Carries a welding robot's column along a rail. Positions (x along, y across) from the column's axis.

- Six runner blocks, 120 wide, at x −1000, −400, 400, y ±315; M12 screws on 80 × 100.
- Column flange 520 × 580: M20 at (±55, ±165; ±260) and (±228; ±60, ±180); 16 mm dowels at ±(232, 262); 200 cable way.
- Gearbox nose 80 at (425, 167); its plate: M12 at (375, 525; −200, 60), (525, 215).
- Pinion guard: M6 at (365, 485; 135, 177).
- Welder stands: M8 at (−688, −358; −200, 20).
- M6: apron (−1100, −850; ±200), pump (305; −50, 100), junction box (−305; −215, −55).
- From above: tow bracket M6 (−502, −458; −32), switch M12 (−600, −257), oil lines (305, 150).
- Covers at y ±385.
- Rail's end buffers, 40 in diameter: they stop the plate by its ends, at y ±315, centred 9 above its underside.
- Load: 22 kN down, 10 kN m tipping across.
- 60 a year.

Six blocks on two guides run freely only if their seats lie in one plane. That decides the making: a single S355 plate, flame-cut, with all six seats ground 0.5 deep in one setting. A welded frame would need the same grinding after stress relief.

The plate is 1,710 × 752 × 30. Its width covers the blocks and leaves 9 mm to the covers. Tipping puts about 27 kN on one guide, mostly on the blocks at ±400. Each takes some 13.5 kN, 140 mm beyond the flange's edge: 1.9 kN m on half the plate's width, or 34 MPa. The thickness also gives the M20 threads their depth.

- The gearbox hole is 94, 14 over the nose, so the drive can shift to set backlash.
- Column, drive, guard, stands, apron, pump and junction box screw straight into the plate; only the limit switch has a nut underneath.
- The dowel holes are reamed together with the column's flange, once the column is aligned.

Seats and threads are masked for painting.

CAD program (CadQuery, mm):

```python
"""Carriage plate."""

import math
import cadquery as cq


def grid(us, vs):
    return [(u, v) for u in us for v in vs]


def both(*sizes):
    return sorted(way * size for size in sizes for way in (-1, 1))


def shifted(spots, *origins):
    return [(u + du, v + dv) for du, dv in origins for u, v in spots]


CLEAR = {3: 3.4, 4: 4.5, 5: 5.5, 6: 6.6, 8: 9, 10: 11, 12: 13.5, 16: 17.5, 20: 22}  # ISO 273, medium
SEAT_STOCK = 0.5
X_GUIDE_BLOCK_WIDTH, X_GUIDE_BLOCK_HEIGHT = 120, 60  # ISO 12090-1 size 45, flanged block
X_GUIDE_BLOCK_HOLES = grid(both(40), both(50))
RACK_MODULE = 3
RACK_PINION_TEETH = 24
PINION_R = RACK_MODULE * RACK_PINION_TEETH / 2
X_GEARBOX_NOSE = 80
TUBE_H = 180
TUBE_Z = 30
BED_TOP = TUBE_Z + TUBE_H
X_CHAIN_MOVING = -440
X_PAD_T = 20 - SEAT_STOCK
X_GUIDE_Y = 315
X_GUIDE_Z = BED_TOP + X_PAD_T
X_RACK_Y = 203
CARRIAGE_X, CARRIAGE_HALF, CARRIAGE_T = (-1150, 560), 376, 30
CARRIAGE_Z = X_GUIDE_Z + X_GUIDE_BLOCK_HEIGHT - SEAT_STOCK
CARRIAGE_TOP = CARRIAGE_Z + CARRIAGE_T
X_BLOCKS = grid((-1000, -400, 400), both(X_GUIDE_Y))
X_BLOCK_SEATS = [((x - 72, x + 72), sorted(math.copysign(edge, y) for edge in (X_GUIDE_Y - X_GUIDE_BLOCK_WIDTH / 2 - 2, CARRIAGE_HALF + 5))) for x, y in X_BLOCKS]
X_DRIVE = (425, X_RACK_Y - PINION_R)
X_PLATE_SCREWS = grid((375, 525), (-200, 60)) + [(525, 215)]
NIP_SCREWS = shifted(grid(both(60), (-32, 10)), X_DRIVE)
TOW_X = X_CHAIN_MOVING - 40
TOW_SCREWS = shifted(grid(both(22), [-32]), (TOW_X, 0))
CABLE_WAY, OIL_PORT = 200, (305, 150)
COLUMN_BOLTS = grid(both(55, 165), both(260)) + grid(both(228), both(60, 180))
COLUMN_DOWELS = [(-232, -262), (232, 262)]
STAND_X = (-770, -440)
STAND_FEET = grid([82], (-200, 20))
APRON_SCREWS = grid((-1100, -850), both(200))
PUMP_SCREWS = [(305, -50), (305, 100)]
JUNCTION_SCREWS = [(-305, -215), (-305, -55)]
X_SWITCH_AT = (-600, -257)

plate = (
    cq.Workplane("XY", origin=(CARRIAGE_X[0], 0, CARRIAGE_Z))
    .box(CARRIAGE_X[1] - CARRIAGE_X[0], 2 * CARRIAGE_HALF, CARRIAGE_T, centered=(False, True, False))
    .edges("|Z")
    .fillet(15)
)

for (x0, x1), (y0, y1) in X_BLOCK_SEATS:
    seat = cq.Workplane("XY", origin=(x0, y0, CARRIAGE_Z)).box(x1 - x0, y1 - y0, SEAT_STOCK, centered=False)
    plate = plate.cut(seat)

plate = (
    plate.copyWorkplane(cq.Workplane("XY", origin=(0, 0, CARRIAGE_TOP)))
    .pushPoints([(0, 0)]).hole(CABLE_WAY)
    .pushPoints([X_DRIVE]).hole(X_GEARBOX_NOSE + 14)
    .pushPoints(shifted(X_GUIDE_BLOCK_HOLES, *X_BLOCKS)).hole(CLEAR[12])
    .pushPoints(COLUMN_BOLTS).hole(20)
    .pushPoints(COLUMN_DOWELS).hole(16)
    .pushPoints(X_PLATE_SCREWS).hole(12)
    .pushPoints([X_SWITCH_AT]).hole(CLEAR[12])
    .pushPoints([OIL_PORT]).hole(25)
    .pushPoints(NIP_SCREWS).hole(6)
    .pushPoints(shifted(STAND_FEET, *grid(STAND_X, [0]))).hole(8)
    .pushPoints(APRON_SCREWS + PUMP_SCREWS + JUNCTION_SCREWS).hole(6)
    .pushPoints(TOW_SCREWS).hole(CLEAR[6])
)

result = plate
```
